Two wire ropes join a robot's lift carriage to a counterweight of 16.4 kg. Each turns over one of these wheels at the top of the column.

- The rope is 3 mm thick. Its two falls hang 212 mm apart, centre to centre.
- The wheel runs on a ball bearing 6004 (20 × 42 × 12). Measured outward from the column beam's side, the bearing lies from 5 to 17 mm and the rope's centre at 12.
- A washer of 45 mm outside the wheel can keep it from drifting outward. Nothing else stops it from drifting inward.
- At the front the rim passes a slot in a cover, 18 wide and 98 high, centred on the rope and the axle. The cover's inner face is 97.5 from the axle.
- Each rope pulls 80 N, so the bearing carries 161 N. The carriage moves at up to 0.6 m/s.

The shop needs 100 a year.

The falls fix the rope's radius at 106 mm. A steel wheel of that size would be heavy at the top of a tall column, and the load is small: 80 / (106 × 3) = 0.25 MPa under the rope. Acetal bears that, is kind to the wire and turns easily.

The disc is 216 across and 14 wide, so it passes the slot with 2 mm on each side. The groove is 4 wide and 3.5 deep, which sinks the 3 mm rope below the rim.

The bearing presses into a bore of 41.92. Plastic can creep off such a fit, so a 2 mm lip on the outer side stops the wheel from drifting inward, and the washer stops it the other way. Six holes of 50 mm take out about 230 g and leave 14.5 mm of material under the groove.

The part in build123d (millimetres):

```python
"""Sheave. z = 0 is its inner face, 5 mm out from the column beam's side; z points outward."""

import math
from functools import cache
from build123d import *

SHEAVE_R = 106
SHEAVE_W = 14
LEAD = 0.5
CUT = Mode.SUBTRACT
UP = (0, 0, 1)
BACK = (1, 0, 0)
RIGHT = (0, 1, 0)
HERE = Location()


def rounded(corners):
    """A sketch through corners (u, v) or (u, v, radius)."""
    with BuildSketch() as sketch:
        with BuildLine():
            ends = []
            for before, corner, after in zip([corners[-1], *corners], corners, [*corners[1:], corners[0]]):
                at = Vector(corner[:2])
                if len(corner) == 2 or corner[2] <= 0:
                    ends.append((at, at))
                    continue
                back, on = (Vector(before[:2]) - at).normalized(), (Vector(after[:2]) - at).normalized()
                half = math.radians(back.get_angle(on)) / 2
                start, end = (at + way * (corner[2] / math.tan(half)) for way in (back, on))
                ThreePointArc(start, at + (back + on).normalized() * (corner[2] / math.sin(half) - corner[2]), end)
                ends.append((start, end))
            for (_, start), (end, _) in zip(ends, [*ends[1:], ends[0]]):
                if (end - start).length > 1e-6:
                    Line(start, end)
        make_face()
    return sketch.sketch


def rods(spots, d, start, end, mode=Mode.ADD):
    """Cylinders along the z of each place."""
    with Locations(*[at * Pos(0, 0, (start + end) / 2) for at in spots]):
        Cylinder(d / 2, abs(end - start), mode=mode)


def turned(profile, at=HERE, mode=Mode.ADD):
    """Revolves corners (radius, z) about the z of a place."""
    revolve(at * (Plane.XZ * rounded(profile)), Plane(at).location.z_axis, mode=mode)


def facing(way, *points):
    """Places whose z points that way."""
    return tuple(Plane(point, x_dir=RIGHT if abs(way[0]) > 0.9 else Vector(BACK) - Vector(way) * way[0], z_dir=way).location for point in points)


def circle_of(d, count, z, start=0, way=UP):
    return facing(way, *((d / 2 * math.cos(a), d / 2 * math.sin(a), z) for a in (math.radians(start + 360 * k / count) for k in range(count))))


@cache
def make_sheave():
    with BuildPart() as sheave:
        r, middle = SHEAVE_R + 2, SHEAVE_W / 2
        turned([(21 + LEAD, 0), (r, 0), (r, middle - 2), (SHEAVE_R - 1.5, middle - 2), (SHEAVE_R - 1.5, middle + 2), (r, middle + 2), (r, SHEAVE_W),
                (19, SHEAVE_W), (19, 12), (20.96, 12), (20.96, LEAD)])
        rods(circle_of(130, 6, 0), 50, 0, SHEAVE_W, CUT)
    return sheave.part


result = make_sheave()
```
